Electrical equipment sits above and in front of a vehicle's drive wheel. A guard must keep off the dirt that the tyre throws. Datum: the floor below the wheel's middle; rearward and up positive.

- Wheel: 150 mm diameter, 40 mm wide, its axle 75 mm up. It rises 10 mm and falls 7 mm on its suspension, and shifts up to 2 mm lengthwise.
- Front support: a plate with its top 32 mm up, ending 85 mm ahead, with an M4 thread 99 mm ahead.
- Rear support: a plate with its top 153 mm up, starting 88 mm behind, with an M4 thread 100 mm behind.
- Sideways room: 28 mm inboard and 26 mm outboard.
- Equipment starts 200 mm up, but motor cables pass over the rear support's front edge from 176 mm up. On the front support, equipment starts 112 mm ahead.
- Screws go in from above. There is no load but grit and the guard's own weight.
- Indoor floor, 200 a year.

With no load to carry, the wheel's travel sets the shape. One strip of 1.5 mm DC01 steel, 50 mm wide, is laser-cut, bent five times and zinc plated.

From its front foot it rises upright about 10 mm ahead of the tyre, slants back at 45 degrees, and runs level over the top. The level part's underside is 166 mm up. The raised tyre reaches 160 mm, so 6 mm remain. Behind the wheel it slants down to the rear support. Following the wheel with straight runs needs only plain press-brake bends.

The 50 mm width covers the 40 mm tyre by 5 mm on each side and leaves 1 mm to the outer limit. Both feet are 24 mm long, with one hole each. The holes are 5.5 mm for M4 screws, since the error of five bends adds up between them.

The model, in FreeCAD:

```python
"""Mudguard. Keeps what a tyre throws out of the electrics. Origin: on the floor under the middle of the wheel."""

import math

import FreeCAD as App
import Part
from FreeCAD import Vector

PANEL_T = 1.5
PLATE_T = 5
BRIDGE_T = 6
BASE_Z = 27
ARCH_X = 85
BRIDGE_Z = 147
BRIDGE_X = 88
MUDGUARD_WIDTH, MUDGUARD_Z, MUDGUARD_FOOT, MUDGUARD_SLANT = 50, 167, 24, 44
BASE_TOP = BASE_Z + PLATE_T
BRIDGE_TOP = BRIDGE_Z + BRIDGE_T
CLEAR = {3: 3.4, 4: 4.5, 5: 5.5, 6: 6.6, 8: 9}


def folded(points, t, radius):
    """Section of a bent strip, t thick about the line through points; radius is the inner one."""
    points = [Vector(px, 0, pz) for px, pz in points]
    r = radius + t / 2
    first = (points[1] - points[0]).normalize()
    last = (points[-1] - points[-2]).normalize()

    def shifted(point, direction, distance):
        return point + Vector(-direction.z, 0, direction.x) * distance

    def side(distance):
        edges = []
        start = shifted(points[0], first, distance)
        for before, corner, after in zip(points, points[1:], points[2:]):
            u = (corner - before).normalize()
            v = (after - corner).normalize()
            half = u.getAngle(v) / 2
            setback = r * math.tan(half)
            inward = (v - u).normalize()
            middle = corner + inward * (r / math.cos(half) - r)
            bend_start = shifted(corner - u * setback, u, distance)
            bend_middle = shifted(middle, (u + v).normalize(), distance)
            bend_end = shifted(corner + v * setback, v, distance)
            edges.append(Part.LineSegment(start, bend_start).toShape())
            edges.append(Part.Arc(bend_start, bend_middle, bend_end).toShape())
            start = bend_end
        edges.append(Part.LineSegment(start, shifted(points[-1], last, distance)).toShape())
        return edges

    def end(point, direction):
        return Part.LineSegment(shifted(point, direction, t / 2), shifted(point, direction, -t / 2)).toShape()

    edges = side(t / 2) + [end(points[-1], last)] + side(-t / 2)[::-1] + [end(points[0], first)]
    return Part.Face(Part.Wire(edges))


def holes(plate, *patterns):
    """Holes through a plate: (diameter, places)."""
    for d, places in patterns:
        for px, py in places:
            plate = plate.cut(Part.makeCylinder(d / 2, MUDGUARD_Z, Vector(px, py, 0)))
    return plate


MUDGUARD_BOLT_X = (-ARCH_X - MUDGUARD_FOOT / 2 - 2, BRIDGE_X + MUDGUARD_FOOT / 2)

t, x = PANEL_T, -ARCH_X - 1
low, high, drop = BASE_TOP + t / 2, BRIDGE_TOP + t / 2, MUDGUARD_Z - BRIDGE_TOP - t / 2
line = [(x - MUDGUARD_FOOT, low), (x, low), (x, MUDGUARD_Z - MUDGUARD_SLANT), (x + MUDGUARD_SLANT, MUDGUARD_Z), (BRIDGE_X - drop, MUDGUARD_Z), (BRIDGE_X, high), (BRIDGE_X + MUDGUARD_FOOT, high)]
guard = folded(line, t, t).extrude(Vector(0, MUDGUARD_WIDTH, 0))
guard.translate(Vector(0, -MUDGUARD_WIDTH / 2, 0))
guard = holes(guard, (CLEAR[5], [(px, 0) for px in MUDGUARD_BOLT_X]))

result = guard
Part.show(result)
```
